Design the fixed shaft on which a toothed belt idler turns. A benchtop soldering robot has three of them, so 600 a year.

The shaft stands in an aluminium slide 7 mm thick, in a reamed 5 mm through hole. Take the slide's top face as zero. The idler is 18 mm long and must run from 1 mm to 19 mm above it. In each end of the idler sits a 685 bearing, 5 mm bore and 5 mm wide, with an inner ring 6.9 mm across. An 8 mm sleeve keeps the two inner rings apart.

At worst the belt pulls with 200 N in each of its two strands, both the same way, centred 10 mm above the slide. A carriage passes 32 mm above the slide. The bearings must be replaceable without taking the shaft out of the slide.

Two strands of 200 N pull 400 N at 10 mm from the slide, so the shaft bends with 4,000 N mm. The bearing bore fixes the diameter at 5 mm, and there the stress is about 326 MPa. Soft stainless bar would yield. Quenched and tempered 42CrMo4 has more than twice that strength, and it is turned as delivered, with no hardening afterwards.

The foot is 5.03 mm and is pressed into the 5 mm hole over 6.5 mm, behind a short lead-in. A collar 1 mm thick stops it on the slide and sets the idler's height. The collar is 6.8 mm across, so it touches only the inner ring.

Above the bearings, at 19 mm, a groove 0.65 mm wide takes a 0.6 mm snap clip. With the clip off, the idler lifts away while the shaft stays. On a seat of 5.00 mm the bearings could stick, as a 685 bore can be up to 0.008 mm smaller. So both the seat and the land above the groove, over which the bearings come off, are f6, 4.982 to 4.990 mm, which slides in every such bore. Blackening keeps off light rust.

The part in build123d (millimetres):

```python
"""Idler shaft. z = 0 is the slide's underside; the slide's top face, the brief's zero, is at z = 7."""

from build123d import *

SLIDE_T = 7
IDLER_H = 18
SEAT_D = 4.986  # f6, 4.982 to 4.990: slides in every 685 bore


def outline(corners):
    """A face through corners (u, v) or (u, v, radius)."""
    if sum(a[0] * b[1] - b[0] * a[1] for a, b in zip(corners, corners[1:] + corners[:1])) < 0:
        corners = corners[::-1]
    face = Face(Wire.make_polygon([c[:2] for c in corners]))
    for radius in sorted({c[2] for c in corners if len(c) > 2}):
        spots = [Vector(c[:2]) for c in corners if c[2:] == (radius,)]
        face = face.fillet_2d(radius, [v for v in face.vertices() if any((Vector(v) - s).length < 1e-6 for s in spots)])
    return face


def turned(profile, mode=Mode.ADD):
    """Revolves (diameter, z) corners about z."""
    revolve(Plane.XZ * outline([(d / 2, z) for d, z in profile]), Axis.Z, mode=mode)


seat, groove = SLIDE_T + 1, SLIDE_T + 1 + IDLER_H
with BuildPart() as part:
    turned([(0, 0), (4.4, 0), (5.03, 0.5), (5.03, SLIDE_T), (6.8, SLIDE_T), (6.8, seat), (SEAT_D, seat), (SEAT_D, groove), (3.2, groove), (3.2, groove + 0.65), (SEAT_D, groove + 0.65), (SEAT_D, groove + 1.7), (4.4, groove + 2), (0, groove + 2)])

result = part.part
```
